This is a folding propeller blade for a crop-spraying drone, for the rotors that turn clockwise seen from above.

- Two blades per rotor, each on a bolt 35 mm from the rotor's axis.
- The eye turns on a steel bush of 10 mm. Between its friction washers are 9.2 mm, and the hub is 31 mm wide there.
- Hover: 99 N of lift per rotor at about 3,000 rpm, for some 4 N m.
- Top speed, unloaded, on a full pack of 50.4 V: 5,040 rpm.
- The next rotor's axis is 950 mm away; keep the tip within 470 mm of its own.
- The blade folds by hand and swings out by itself as the rotor starts.
- Moist air, spray, grit, sun, 0 to 40 °C.
- Two rotors per aircraft turn this way: 2,000 blades a year.

Lift at low power wants a long blade: the tip lies 415 mm from the bolt, so the rotor measures 900 mm. Moulding in PA6 with 30% glass repeats the twisted shape closely, which two blades on one hub need for balance.

The chord grows to 72 mm at 135 mm from the bolt and shrinks to 15 mm at the tip. Pitch falls from 17 to 6 degrees, since the outer part moves faster. The section is 6.3 mm thick at its widest and thickest near a quarter of the chord, which keeps the mass forward against flutter. That still needs a spin test with moist blades.

The eye is 31 mm across and 9 mm thick. Grooves about 2 mm wide core eye and root from below, so that they cool evenly; those in the root run along the pull. At 5,040 rpm a blade of 0.11 kg pulls 0.11 x 528² x 0.197 = 6.0 kN. Over about 154 mm² at the grooved root, that is 39 MPa.

The part in build123d (millimetres):

```python
"""CW blade. The origin lies on the bolt's axis, halfway up the eye; the tip points to +x."""

import functools
import math
from build123d import *

BOSS_D = 31
EYE_T = 9
BUSH_D = 10
BLADE_ROWS = [(4, 12, -12, 0, 8.2, 5.5), (18, 11.5, -13, 1, 7.5, 6.2), (34, 14, -19, 9, 6.2, 4.2), (56, 22, -28, 16, 6.2, 1.8), (82, 27, -35, 17, 6.3, 0.9), (110, 29, -40, 16, 6.3, 0.9), (135, 29, -41, 14.5, 6.3, 0.9), (165, 28.5, -38, 13, 6.2, 0.9),
              (205, 27, -32, 11, 5.8, 0.9), (250, 24.5, -26, 9.5, 5.1, 0.9), (295, 22, -22, 8, 4.3, 0.9), (340, 19.5, -18.5, 7, 3.5, 0.9), (382, 16, -15, 6, 2.7, 0.9), (403, 12, -11, 6, 2.2, 0.9), (415, 8, -7, 6, 1.7, 0.9)]
CAMBER, DROOP = 0.045, 0.015
CORE_W, CORE_Z, CORE_R, CORE_YS, CORE_END = 2, -0.4, 10.3, (6, 0, -6), 38  # grooves core the eye and the cuff from below, along the load


def turned(profile, axis=Axis.Z):
    """The solid that a profile of (radius, place along the axis) sweeps."""
    points = [(r, 0, z) if axis == Axis.Z else (z, r, 0) for r, z in profile]
    return Solid.revolve(Face(Wire.make_polygon(points)), 360, axis)


def blade_lines(row):
    """Points of the upper and the lower face at one station, from the leading edge back."""
    x, lead, trail, pitch, thick, edge = row
    upper, lower = [], []
    for f in (0, 0.04, 0.14, 0.32, 0.55, 0.8, 1):
        y = lead + (trail - lead) * f
        mid = -DROOP * max(x - 30, 0) + y * math.tan(math.radians(pitch)) + CAMBER * (lead - trail) * 4 * f * (1 - f) * min(pitch / 9, 1)
        half = (edge + (thick - edge) * 3.08 * math.sqrt(f) * (1 - f) ** 1.5) / 2 + 0.3 * (f == 0)
        upper.append(Vector(x, y, mid + half))
        lower.append(Vector(x, y, mid - half))
    return upper, lower


@functools.cache
def make_ccw_blade():
    sections = []
    for row in BLADE_ROWS:
        upper, lower = blade_lines(row)
        sections.append(Wire([Edge.make_spline(upper), Edge.make_line(upper[-1], lower[-1]), Edge.make_spline(lower[::-1]), Edge.make_line(lower[0], upper[0])]))
    with BuildPart() as part:
        add(Solid.make_loft(sections))
        add(turned([(0, -EYE_T / 2), (BOSS_D / 2 - 0.2, -EYE_T / 2), (BOSS_D / 2, 0), (BOSS_D / 2 - 0.2, EYE_T / 2), (0, EYE_T / 2)]))
        Cylinder(BUSH_D / 2 + 0.1, 2 * EYE_T, mode=Mode.SUBTRACT)
        add(turned([(CORE_R + s * (CORE_W / 2 + flare), z) for s, flare, z in ((-1, 0, CORE_Z), (1, 0, CORE_Z), (1, 0.2, -EYE_T), (-1, 0.2, -EYE_T))]), mode=Mode.SUBTRACT)
        for y in CORE_YS:
            start = math.sqrt(CORE_R ** 2 - y ** 2)
            with BuildSketch(Plane.XY.offset(CORE_Z - 0.1)):
                with Locations(((start + CORE_END) / 2, y)):
                    SlotCenterToCenter(CORE_END - start, CORE_W - 0.2)
            extrude(amount=-EYE_T, taper=-1.5, mode=Mode.SUBTRACT)
    return part.part


with BuildPart() as part:
    add(make_ccw_blade().mirror(Plane.XZ))

result = part.part
```
